On each side of a door loader's boom, a short air cylinder pulls the clamp frame sideways onto the door. This bracket holds the cylinder's nose.

Datum: the cylinder's axis, level. "Outboard" is square to it.

- Base: a flat steel plate 82 mm below the axis, reaching from 15 mm inboard to 65 mm outboard.
- The nose is M30 × 1.5, 24 mm long, with a nut 10 mm thick.
- A steel angle slides past, parallel to the axis, between bracket and base. Its flat leg lies 53 to 61 mm below the axis and ends 10 mm outboard. Its upright leg has its outboard face 32 mm inboard and rises to 14 mm above the axis. Never touch it.
- A plastic slide block, 50 mm high, stands on the base on the cylinder's side, 3 mm behind the shoulder of the nose. It reaches from 3 mm inboard to 53 mm outboard, and the angle's flat leg runs in a slot in it.
- Load: 1.1 kN along the axis at 6.9 bar, with every door.
- Quantity: 60 a year.

The angle runs exactly where a straight bracket would stand, so the bracket has to reach over it from outboard. I cut it as one stepped plate. The foot starts 4 mm beyond the angle's toe, the step passes 6 mm above its flat leg, and the inner edge stops 2 mm from its upright leg.

Laser-cut S235 needs no bending here. The 24 mm nose less the 10 mm nut allows up to 14 mm, and I use 12. The nose hole is 30.5 mm, with at least 12 mm of metal round it.

Without a rib, the foot would be the weak place: 1.1 kN × 82 mm = 90 N m on about 36 mm of width after the rounded corners, or 104 MPa. The foot also stands 35 mm off the axis, which twists it with about 28 MPa. Together that is still under half of yield. But the load comes with every door, and a fillet-welded foot at 104 MPa would last only about 0.44 million of them, or some 900 shifts at one a minute. So I put a rib on the nut's side, 10 mm thick, 30 mm long and 35 mm high. It is welded to the bracket 35 mm outboard, and then with it to the base. That brings the bending at the foot under 25 MPa. The weak place is now the plate at the rib's top: 1.1 kN × 47 mm = 52 N m on about 34 mm of width, or 64 MPa. Beside the end of a welded rib (class 80 MPa at 2 million cycles) that lasts about 3.9 million doors, or some 8100 shifts.

The foot is welded to the base and ends 8 mm short of its edge, to leave room for the weld. On the cylinder's side the slide block leaves only 3 mm, too little for a fillet. That edge of the foot has a bevel of 6 mm at 45°, for a weld that is kept flush.

Rib and bevel make the bracket handed. The cut plates are all alike, but 30 a year are finished as right brackets, which the program builds, and 30 as their mirror image for the left.

The part in build123d (millimetres):

```python
"""Cylinder bracket. The cylinder's axis runs along Y at x = 620, z = 1217; +X is outboard, +Z is up, and the nut is toward +Y.
This is the right bracket; the left one is its mirror image."""

from build123d import *

BOOM = (60, 40, 3)
BOOM_UNDER = 1085
BOOM_TOP = BOOM_UNDER + BOOM[1]
SADDLE_X, SADDLE_THICK = (605, 685), 10
SADDLE_TOP = BOOM_TOP + SADDLE_THICK
FRAME_HALF = 590
FRAME_BAR = 10
ANGLE, ANGLE_X, ANGLE_UNDER = (50, 75, 8), FRAME_HALF - FRAME_BAR, 1156
SHORT_X = 620
SHORT_Z = 1217
SHORT_NOSE = (30, 24)
LUG_THICK = 12
RIB, RIB_X = (10, 30, 35), SHORT_X + 35  # thickness, length, height
BEVEL = 6  # for a flush weld beside the slide block
X, Y, Z = Vector(1, 0, 0), Vector(0, 1, 0), Vector(0, 0, 1)
WAY = {"X": X, "Y": Y, "Z": Z}
CUT = Mode.SUBTRACT
FAR = 3100


def across(axis, at):
    return {"X": Plane.YZ.offset(at), "Y": Plane.XZ.offset(-at), "Z": Plane.XY.offset(at)}[axis]


def about(middle, size):
    return middle - size / 2, middle + size / 2


def pull(sketch, axis, span, mode=Mode.ADD):
    extrude(sketch.sketch, amount=span[1] - span[0], dir=WAY[axis], mode=mode)


def prism(axis, outline, span, mode=Mode.ADD, corner=0):
    with BuildSketch(across(axis, span[0])) as sketch:
        Polygon(*outline, align=None)
        if corner:
            fillet(sketch.vertices(), corner)
    pull(sketch, axis, span, mode)


def rounds(axis, d, span, points=((0, 0),), mode=Mode.ADD):
    with BuildSketch(across(axis, span[0])) as sketch:
        with Locations(*points):
            Circle(d / 2)
    pull(sketch, axis, span, mode)


def holes(axis, d, points=((0, 0),), span=(-FAR, FAR)):
    rounds(axis, d, span, points, CUT)


inner, foot, knee, top = ANGLE_X + ANGLE[2] + 2, ANGLE_X + ANGLE[0] + 4, ANGLE_UNDER + ANGLE[2] + 6, SHORT_Z + 28
with BuildPart() as part:
    prism("Y", [(foot, SADDLE_TOP), (SADDLE_X[1] - 8, SADDLE_TOP), (SHORT_X + 28, top), (inner, top), (inner, knee), (foot, knee)], about(0, LUG_THICK),
          corner=3)
    holes("Y", SHORT_NOSE[0] + 0.5, [(SHORT_X, SHORT_Z)])
    face, end, rib_top = LUG_THICK / 2, LUG_THICK / 2 + RIB[1], SADDLE_TOP + RIB[2]
    prism("X", [(face, SADDLE_TOP), (end, SADDLE_TOP), (end, rib_top), (face, rib_top)], about(RIB_X, RIB[0]))
    prism("X", [(-face, SADDLE_TOP), (BEVEL - face, SADDLE_TOP), (-face, SADDLE_TOP + BEVEL)], SADDLE_X, CUT)

result = part.part
```
